- Sets the flow of water-based release agent in one spray nozzle, by screwdriver from outside, and can shut it off.
- Datum: the nozzle body's back face, measured outward along the needle's axis.
- Agent enters through a 2 mm hole whose edge, the seat, is at 3.5 mm. It leaves by a 3.3 mm cross hole centred at 6.25 mm.
- Guide bore: 5 mm diameter, from 5 to 13 mm. Thread in the body: M8 × 1, from 17 mm to its outer face at 26 mm.
- A boss beside the needle starts 9 mm from its axis; the spray tip ends at 42 mm.
- Agent at up to 6 bar must not leak out, and vibration must not change the setting.
- 1,900 a year.

Fine adjustment calls for a slim taper: from 1 mm diameter at the tip to 2.6 mm over 4.6 mm. At the normal setting it measures 1.56 mm in the 2 mm seat and leaves about 1.2 mm² open. It closes after 1.3 mm, which is 1.3 turns of the 1 mm thread.

Behind the taper a 2.6 mm neck lets agent reach the cross hole. Then comes a 4.9 mm stem, guided in the 5 mm bore. Its groove, 3.4 mm in diameter, holds an O-ring of 1 mm cord in a gap of 0.8 mm. That squeeze of a fifth seals the agent, and its friction keeps the setting.

The head is 9 mm across, with a 1.2 mm slot. It stands 2 mm off the body, so the taper seats before the head does.

All of this is round, so it is turned from brass bar and then slotted. C360 cuts freely, which counts at 1,900 a year, and does not rust in agent.

The part in build123d (millimetres):

```python
"""Needle. Meters the agent in the nozzle's own seat, and shuts it 1.3 turns further in; its O-ring seals it and keeps the setting."""

from build123d import *

NEEDLE_HEAD = 9
NEEDLE_L = 34
NEEDLE_SLOT = (1.2, 2)


def rect(u0, u1, v0, v1, r=0):
    return [(u0, v0, r), (u1, v0, r), (u1, v1, r), (u0, v1, r)]


def centred(w, h, r=0):
    return rect(-w / 2, w / 2, -h / 2, h / 2, r)


def sketch(plane, corners):
    """A face through corners (u, v), or (u, v, radius) where they are round."""
    with BuildSketch(plane) as face:
        Polygon(*[c[:2] for c in corners], align=None)
        for r in sorted({c[2] for c in corners if any(c[2:])}):
            fillet([face.vertices().sort_by_distance((*c[:2], 0))[0] for c in corners if c[2:] == (r,)], r)
    return face.sketch


def pad(axis, start, stop, corners, mode=Mode.ADD):
    """Extrudes a sketch along "x" (drawn in y, z), "y" (in x, z), "z" (in x, y) or a plane's normal."""
    plane, sign = {"x": (Plane.YZ, 1), "y": (Plane.XZ, -1), "z": (Plane.XY, 1)}[axis] if isinstance(axis, str) else (axis, 1)
    extrude(sketch(plane.offset(sign * start), corners), amount=stop - start, dir=plane.z_dir * sign, mode=mode)


def pocket(axis, start, stop, corners):
    pad(axis, start, stop, corners, Mode.SUBTRACT)


def turned(profile, mode=Mode.ADD):
    """Revolves a profile (radius, z) about z."""
    revolve(sketch(Plane.XZ, profile), Axis.Z, mode=mode)


NEEDLE_PROFILE = [(0.5, 1.9), (1.3, 6.5), (1.3, 8.5), (2.1, 8.5), (2.45, 8.85), (2.45, 9.7), (1.7, 9.7), (1.7, 11), (2.45, 11), (2.45, 17), (4, 18.55), (4, 26), (3.3, 26), (3.3, 28),
                  (NEEDLE_HEAD / 2, 28), (NEEDLE_HEAD / 2, NEEDLE_L - 0.8), (NEEDLE_HEAD / 2 - 0.8, NEEDLE_L)]

with BuildPart() as p:
    turned([(0, NEEDLE_PROFILE[0][1]), *NEEDLE_PROFILE, (0, NEEDLE_L)])
    pocket("z", NEEDLE_L - NEEDLE_SLOT[1], NEEDLE_L, centred(2 * NEEDLE_HEAD, NEEDLE_SLOT[0]))

result = p.part
```
